This arm passes a small servo's motion to a push rod in a hand exoskeleton, swinging through 55°, or through 40° up to four times a second, in dry rooms; 80 are needed a year. Heights are from the servo's front face: the wall that the servo is screwed to reaches up to 1.5 mm, and the arm must swing clear of it; the servo's 12 mm disc horn lies between 1.8 and 4.5 mm, with four M1.6 threads on a 9 mm circle and a 3.5 mm centre screw head up to 5.8 mm; the rod's pivot, 16.1 mm from the output axis, is held by an M2 screw and seats with a 6 mm collar at 5.5 mm; a 4 × 2 mm sensor magnet sits on the axis with its face at 9.4 mm. The servo stalls at 0.64 N m, which puts up to 52 N on the pivot 4 mm above its seat, and above that seat the arm must stay within 8 mm of the output axis to clear the rod.

Horn, magnet and nut all want pockets, from both sides, in a piece 27 mm long. Powder-printed PA12 gives them in one go, with no tool to pay for at 80 a year.

A 14.4 mm hub leaves 1.1 mm of wall round the horn's 12.2 mm pocket and stays inside the 8 mm limit. Four countersunk M1.6 screws centre it without play, each taking 640 / (4 × 4.5) = 36 N from the torque at stall and 52 / 4 = 13 N from the rod's force, up to 49 N where the two line up. Their heads sit at 7.85 mm, so a 6 mm screw ends at 1.85 mm, just inside the horn's back.

The arm is 3.5 mm thick and tapers to a 3.6 mm radius. Just outside the horn it's 12 mm wide, and 40 N at 10 mm bends it in its own plane to about 5 MPa. The rod's height twists it too: 40 × 5.8 = 230 N mm over 26 mm³ near the nut is 9 MPa. Those 40 N are the part of the pivot's 52 N that acts across the arm; the other part, 33 N along it, bends it out of its plane: 33 × 5.8 = 190 N mm over 17 mm³ at the same place is 11 MPa. With the twist that comes to about 20 MPa, less than half of PA12's strength of some 45 MPa. A hexagonal pocket on the servo's side holds an M2 nut and leaves 1.9 mm under the collar. The magnet's pocket is 4.2 mm across, for glue.

CAD program (build123d, mm):

```python
"""Crank."""

from math import acos, atan2, cos, degrees, hypot, pi, radians, sin
from build123d import *

DRIVE_ARM = (-7.6, 14.2)  # only its length is used: from the output axis to the rod's pivot, which lies along y
HORN_D = 12
HORN_TOP = 4.5
HORN_CIRCLE, HORN_HOLES, HUB_SCREW_L = 9, 4, 6  # countersunk M1.6 screws centre a crank on its horn, without play
HUB_SCREW_SEAT, HUB_TOP = 7.85, 9.4
CRANK_FOOT, CRANK_R, CRANK_TIP, CRANK_SLEEVE_L = 2, 7.2, 3.6, 6.4
COLLAR_T = 0.8
MAGNET_D, MAGNET_T = 4, 2  # the sensor magnet, on the output axis
MAGNET_SEAT_D = MAGNET_D + 0.2  # the printed pocket leaves room for glue
SERVO_FACE = 9.5
PRINT_PLAY = 0.2
CLEAR = 2.2
SINK_D = 3.8
SMALL_CLEAR = 1.7
SMALL_SINK_D = 3.1
LOW = (Align.CENTER, Align.CENTER, Align.MIN)


def polar(length, angle):
    return Vector(length * cos(radians(angle)), length * sin(radians(angle)))


def normal_between(a, b):
    """The right-hand normal of the tangent from circle a to circle b, each (x, y, r)."""
    turn = atan2(b[1] - a[1], b[0] - a[0]) - acos((a[2] - b[2]) / hypot(b[0] - a[0], b[1] - a[1]))
    return Vector(cos(turn), sin(turn))


def arc_on(circle, n0, n1):
    centre, r = Vector(circle[:2]), circle[2]
    way = 1 if r > 0 else -1
    sweep_angle = (way * (atan2(n1.Y, n1.X) - atan2(n0.Y, n0.X))) % (2 * pi)
    if r == 0 or not 1e-6 < sweep_angle < 2 * pi - 1e-6:
        return []
    return [Edge.make_three_point_arc(centre + n0 * r, centre + n0.rotate(Axis.Z, way * degrees(sweep_angle) / 2) * r, centre + n1 * r)]


def outline(circles, plane=Plane.XY):
    """The face inside a belt that runs anticlockwise round circles (x, y, r); a negative r is a hollow corner."""
    pairs = list(zip(circles, circles[1:] + circles[:1]))
    normals = [normal_between(a, b) for a, b in pairs]
    edges = []
    for k, (a, b) in enumerate(pairs):
        edges += arc_on(a, normals[k - 1], normals[k])
        edges.append(Edge.make_line(Vector(a[:2]) + normals[k] * a[2], Vector(b[:2]) + normals[k] * b[2]))
    return plane * Face(Wire(edges))


def rod(at, way, d, length):
    return Solid.make_cylinder(d / 2, length, Plane(at, z_dir=way))


def sunk(at, way, length, d=CLEAR, head=SINK_D):
    """A countersunk clearance hole that starts at a point of a face."""
    cone = Solid.make_cone(head / 2, d / 2, (head - d) / 2, Plane(at, z_dir=way))
    return cone + rod(at, way, d, length) + rod(at, -Vector(way), head, 1)


def end_edges(part, axis):
    levels = part.faces().filter_by(axis).group_by(axis)
    return [e for face in levels[0] + levels[-1] for e in face.outer_wire().edges()]


CRANK_ARM = hypot(*DRIVE_ARM)
CRANK_FACE = SERVO_FACE - CRANK_SLEEVE_L / 2 - COLLAR_T
HUB_SCREWS = [tuple(polar(HORN_CIRCLE / 2, 360 * (k + 0.5) / HORN_HOLES))[:2] for k in range(HORN_HOLES)]


def horn_seat():
    """What the crank leaves free for the horn, the head of its centre screw, and the four screws that hold it."""
    with BuildPart() as room:
        Cylinder(HORN_D / 2 + PRINT_PLAY / 2, HORN_TOP, align=LOW)
        Cylinder(2, HORN_TOP + 1.6, align=LOW)
        for at in HUB_SCREWS:
            add([sunk((*at, HUB_SCREW_SEAT), (0, 0, -1), HUB_SCREW_L, SMALL_CLEAR, SMALL_SINK_D), rod((*at, HUB_SCREW_SEAT), (0, 0, 1), SMALL_SINK_D, HUB_TOP - HUB_SCREW_SEAT)])
    return room.part


with BuildPart() as crank:
    extrude(outline([(0, 0, CRANK_R), (0, CRANK_ARM, CRANK_TIP)], Plane.XY.offset(CRANK_FOOT)), CRANK_FACE - CRANK_FOOT)
    add(rod((0, 0, CRANK_FACE), (0, 0, 1), 2 * CRANK_R, HUB_TOP - CRANK_FACE))
    chamfer(end_edges(crank, Axis.Z), 0.3)
    add(horn_seat(), mode=Mode.SUBTRACT)
    add(rod((0, 0, HUB_TOP), (0, 0, -1), MAGNET_SEAT_D, MAGNET_T), mode=Mode.SUBTRACT)
    with BuildSketch(Plane((0, CRANK_ARM, CRANK_FOOT))):
        RegularPolygon(4.05 / 2, 6, major_radius=False)  # M2 nut
    extrude(amount=1.6, mode=Mode.SUBTRACT)
    with Locations((0, CRANK_ARM)):
        Hole(2.1 / 2)

result = crank.part
```
